- Floor of a benchtop machine: carries its electrics and closes it from below.
- Datum: machine's middle, frame's front edge; y rearward.
- Clamped between 18 mm legs above and feet below, on M8 studs at x ±318, y 30 and 548, and under a fifth leg, by a screw with no foot, at x 0, y 310. The frame's underside is 43 mm above the feet.
- Outline within x ±340, y -65 to 640.
- Carries, about 3 kg in all: supplies 215 x 115 and 99 x 82, five drivers with screws 110 apart, a 150 x 100 board, relay, two terminal strips, a 60 mm fan, and three clips for the mains cores.
- Front openings: rocker switch 30.2 x 22.2 at x 262, nine-pin socket at x -263. Rear: mains inlet 27.5 x 32 at x 250.
- Mains inside: needs protective earth.
- Wired on a bench, then offered up from below.
- 300 a year.

One sheet of 1.5 mm steel, laser-cut and folded up on four sides, makes floor and walls without a joint. It measures 668 x 692 x 42.5 mm. The corners are relieved and left open, so the folds don't meet.

The walls end 0.5 mm under the frame. The studs' clamping force then passes through legs and floor, and never through the walls.

The drivers, relay, strips, fan, board and clips get round holes for clinch nuts, so they are screwed down from above. The supplies have threads in their own cases and are held from below. Two 4 mm holes take earth studs.

Seven slots under the fan open about 1,250 mm². Sixteen slots of 22 x 4 in each side open 2,700 together, so the sides don't throttle it. They lie around y 190, beside the larger supply. All openings in the walls share one height, 23 mm above the tray's underside.

CAD program (FreeCAD, mm):

```python
"""Tray. The origin is the middle of its underside, 288 mm (TRAY_Y) behind the frame's front edge."""

import math
import FreeCAD as App
import Part
from FreeCAD import Vector

UP = Vector(0, 0, 1)
BACK = Vector(0, 1, 0)
CLEAR = {2.5: 2.9, 3: 3.4, 4: 4.5, 5: 5.5, 6: 6.6, 8: 9}
CLINCH = {3: (4.2, 6.3, 1.5), 4: (5.4, 7.9, 2)}  # self-clinching nuts: hole, body, height
DECK_Z = 120
SIDE_H = 57
FRAME_Z = DECK_Z - SIDE_H
CROSS_YS = (70, 310, 580)
TRAY_W, TRAY_L, TRAY_T, TRAY_Y, TRAY_Z = 668, 692, 1.5, 288, 20
TRAY_H = FRAME_Z - TRAY_Z - 0.5
PANEL_Z, SOCKET_X, ROCKER_X = 23, -263, 262
ROCKER_CUT = (30.2, 22.2)
SOCKET_CUT = (20.5, 11.4)
SOCKET_POSTS = 25
INLET_X, INLET_CUT, INLET_SCREWS = 250, (27.5, 32), 40  # IEC 60320 C14
LEG_X = 318
LEG_YS = (30, 548)
DRIVERS = {"R": (-245, 200, -90), "Z": (-245, 430, -90), "Y1": (-60, 410, 90), "Y2": (60, 410, -90), "X": (245, 450, 90)}  # x, y and turn
DRIVER_SCREWS = 110
MOTOR_SUPPLY_AT, LOGIC_SUPPLY_AT = (250, 150), (250, 315)
MOTOR_SUPPLY_TAPS, LOGIC_SUPPLY_TAPS = ((-25, 25), (-75, 75)), ((-31, 31), (-37, 37))
RELAY_AT, RELAY_SCREWS = (48, 268), 46
STRIPS = {"+36 V": (-28, 258), "0 V": (-28, 281)}
STRIP_SCREWS = 70
MAINS_X, MAINS_CLIPS = 180, (90, 230, 450)  # the mains cores' way along the floor
FAN_AT, FAN_SCREWS = (0, 520), 50
EARTH_STUDS = ((262, 535), (165, -25))
VENTS, VENT_PITCH, VENT_Y = 16, 10, 190
BOARD_AT = (0, 170)
BOARD_HOLES = ((-70, -45), (-70, 45), (70, -45), (70, 45), (-11, 33), (7, -22))
LOOM_CLIP_SCREW = 13


def both(half, about=0):
    return (about - half, about + half)


def row(count, pitch, about=0):
    return tuple(about + (k - (count - 1) / 2) * pitch for k in range(count))


def spots(at, taps):
    """Places on the floor around at: one for each x and y."""
    xs, ys = taps
    return [(at[0] + x, at[1] + y) for x in xs for y in ys]


def drill(points, d):
    """Cutters for holes through the floor, placed from the frame's front edge."""
    return [Part.makeCylinder(d / 2, 3 * TRAY_T, Vector(x, y - TRAY_Y, -TRAY_T)) for x, y in points]


def slot(length, width):
    """A slot's face, along x and centred on the origin."""
    r = width / 2
    a = length / 2 - r
    outline = [
        Part.LineSegment(Vector(-a, -r, 0), Vector(a, -r, 0)),
        Part.Arc(Vector(a, -r, 0), Vector(a + r, 0, 0), Vector(a, r, 0)),
        Part.LineSegment(Vector(a, r, 0), Vector(-a, r, 0)),
        Part.Arc(Vector(-a, r, 0), Vector(-a - r, 0, 0), Vector(-a, -r, 0)),
    ]
    return Part.Face(Part.Wire([part.toShape() for part in outline]))


def window(size, x, y, radius=0):
    """A cutter for an opening in the front or rear wall, running back from y."""
    width, height = size
    box = Part.makeBox(width, TRAY_L, height, Vector(x - width / 2, y, PANEL_Z - height / 2))
    if radius:
        box = box.makeFillet(radius, [e for e in box.Edges if abs(e.Length - TRAY_L) < 0.01])
    return box


def bores(xs, y, d):
    return [Part.makeCylinder(d / 2, TRAY_L, Vector(x, y, PANEL_Z), BACK) for x in xs]


def trough(width, length, height, z, radius):
    """A block along y with its two lower long edges rounded."""
    box = Part.makeBox(width, length, height, Vector(-width / 2, -length / 2, z))
    lower = [e for e in box.Edges if abs(e.CenterOfMass.z - z) < 0.01 and abs(e.CenterOfMass.y) < 0.01]
    return box.makeFillet(radius, lower)


def pan(width, length, height, t):
    """A sheet with its four sides folded up at a radius of one thickness; the corners are relieved and left open."""
    parts = []
    for span, run, turn in ((width, length, 0), (length, width, 90)):
        channel = trough(span, run - 5 * t, height, 0, 2 * t)
        channel = channel.cut(trough(span - 2 * t, run, height, t, t))
        wall_run = run - 2.4 * t
        walls = [
            Part.makeBox(t, wall_run, height - 2.5 * t, Vector(x, -wall_run / 2, 2.5 * t))
            for x in (-span / 2, span / 2 - t)
        ]
        parts += [part.rotated(Vector(0, 0, 0), UP, turn) for part in [channel] + walls]
    return parts[0].multiFuse(parts[1:]).removeSplitter()


LEG_SPOTS = [(x, y) for x in both(LEG_X) for y in LEG_YS] + [(0, CROSS_YS[1])]
EAR_SPOTS = [(x, y) for x, middle, _ in DRIVERS.values() for y in both(DRIVER_SCREWS / 2, middle)]
EAR_SPOTS += [(x, y) for (middle, y), span in ((RELAY_AT, RELAY_SCREWS), *[(at, STRIP_SCREWS) for at in STRIPS.values()]) for x in both(span / 2, middle)]
CLIP_SPOTS = [(MAINS_X - LOOM_CLIP_SCREW, y) for y in MAINS_CLIPS]
FAN_SPOTS = [(x, y) for x in both(FAN_SCREWS / 2, FAN_AT[0]) for y in both(FAN_SCREWS / 2, FAN_AT[1])]
BOARD_SPOTS = [(BOARD_AT[0] - y, BOARD_AT[1] + x) for x, y in BOARD_HOLES]  # the board's long side runs front to rear

tray = pan(TRAY_W, TRAY_L, TRAY_H, TRAY_T)

holes = drill(LEG_SPOTS, CLEAR[8])
holes += drill(EAR_SPOTS + FAN_SPOTS + CLIP_SPOTS, CLINCH[4][0])
holes += drill(BOARD_SPOTS, CLINCH[3][0])
holes += drill(EARTH_STUDS, 4)
holes += drill(spots(MOTOR_SUPPLY_AT, MOTOR_SUPPLY_TAPS), CLEAR[4])
holes += drill(spots(LOGIC_SUPPLY_AT, LOGIC_SUPPLY_TAPS), CLEAR[3])
tray = tray.cut(holes)

# the fan's grille
grille = []
for y in row(7, 7):
    face = slot(round(2 * math.sqrt(27 ** 2 - y ** 2)), 4)
    face.translate(Vector(FAN_AT[0], FAN_AT[1] - TRAY_Y + y, 0))
    grille.append(face.extrude(Vector(0, 0, TRAY_T)))
tray = tray.cut(grille)

# vents in both sides
vents = []
for y in row(VENTS, VENT_PITCH, VENT_Y - TRAY_Y):
    face = slot(22, 4)
    face.rotate(Vector(0, 0, 0), BACK, 90)
    face.translate(Vector(-TRAY_W, y, PANEL_Z))
    vents.append(face.extrude(Vector(2 * TRAY_W, 0, 0)))
tray = tray.cut(vents)

front = [window(ROCKER_CUT, ROCKER_X, -TRAY_L), window(SOCKET_CUT, SOCKET_X, -TRAY_L, radius=2)]
front += bores(both(SOCKET_POSTS / 2, SOCKET_X), -TRAY_L, 3.2)
tray = tray.cut(front)

rear = [window(INLET_CUT, INLET_X, 0)]
rear += bores(both(INLET_SCREWS / 2, INLET_X), 0, CLEAR[3])
tray = tray.cut(rear)

result = tray
Part.show(result)
```
